- Lower side member of the cradle that carries the battery under a small electric vehicle. 240 a year.
- Datum: x from midway between the axles, y out from the centre line, z above the road.
- Two upright 40 × 40 mm steel tubes stand on it, centred at x ±400, y 462; their feet are at z 222. On the right-hand side a socket plate stands on it too, at y 455.
- Four steel cross tubes end against its inner side at y 442, from z 182 to 222: 40 wide at x ±400, 60 wide at x ±282. The battery slides in over it, level with their tops.
- The outer skin's inner face is at y 487.
- A belly tray lies under the cross tubes; its edge is at y 462.
- Load: half of a 90 kg battery, three times over on bad roads, through the tubes at ±282; and 0.95 kN lengthwise from the rear axle.
- The welded frame is dipped in primer. Water from the uprights drains through this part. After priming, a ribbed plug closes each of its ends and reaches 14 mm in.

The cross tubes are 40 mm high and the uprights 40 mm wide, so a length of 40 × 40 × 2 mm mild steel box tube fits without preparation. It is sawn to 840 mm, which ends flush with the outer faces of the uprights.

The battery is the larger load: 45 kg × 3 g is 1.32 kN, or 0.66 kN at each inner cross tube, 118 mm from the upright. That bends the tube with 0.66 kN × 118 mm / 3,470 mm³ = 22 MPa. The axle's thrust adds about as much again, far below 235.

Rust decides the rest. The ends stay open for the primer. Near each end an 8 mm hole goes through top and bottom, at x ±392 and 8 mm outside the tube's middle. There it lies inside the upright's bore, so the upright drains through it, and it clears the belly tray's edge by 4 mm.

CAD program (CadQuery, mm):

```python
"""Sill tube, drawn about its own middle, which lies at x 0, y 462, z 202. y points out, z up."""

import cadquery as cq

BOTH = (1, -1)


def bar(width, height, radius, length):
    return (
        cq.Workplane("YZ")
        .rect(width, height)
        .extrude(length / 2, both=True)
        .edges("|X")
        .fillet(radius)
    )


def tube(width, height, wall, radius, length):
    """A length of box tube about the origin, along x. Its width lies along y."""
    bore = bar(width - 2 * wall, height - 2 * wall, radius - wall, length)
    return bar(width, height, radius, length).cut(bore)


SQUARE_TUBE = (40, 40, 2, 4)
CRADLE_X = 400
DRAIN = 8
SILL_DRAIN = (CRADLE_X - 8, 8)

result = (
    tube(*SQUARE_TUBE, 2 * CRADLE_X + 40)
    .copyWorkplane(cq.Workplane("XY", origin=(0, 0, 20)))
    .pushPoints([(s * SILL_DRAIN[0], SILL_DRAIN[1]) for s in BOTH])
    .hole(DRAIN)  # under the uprights
)
```
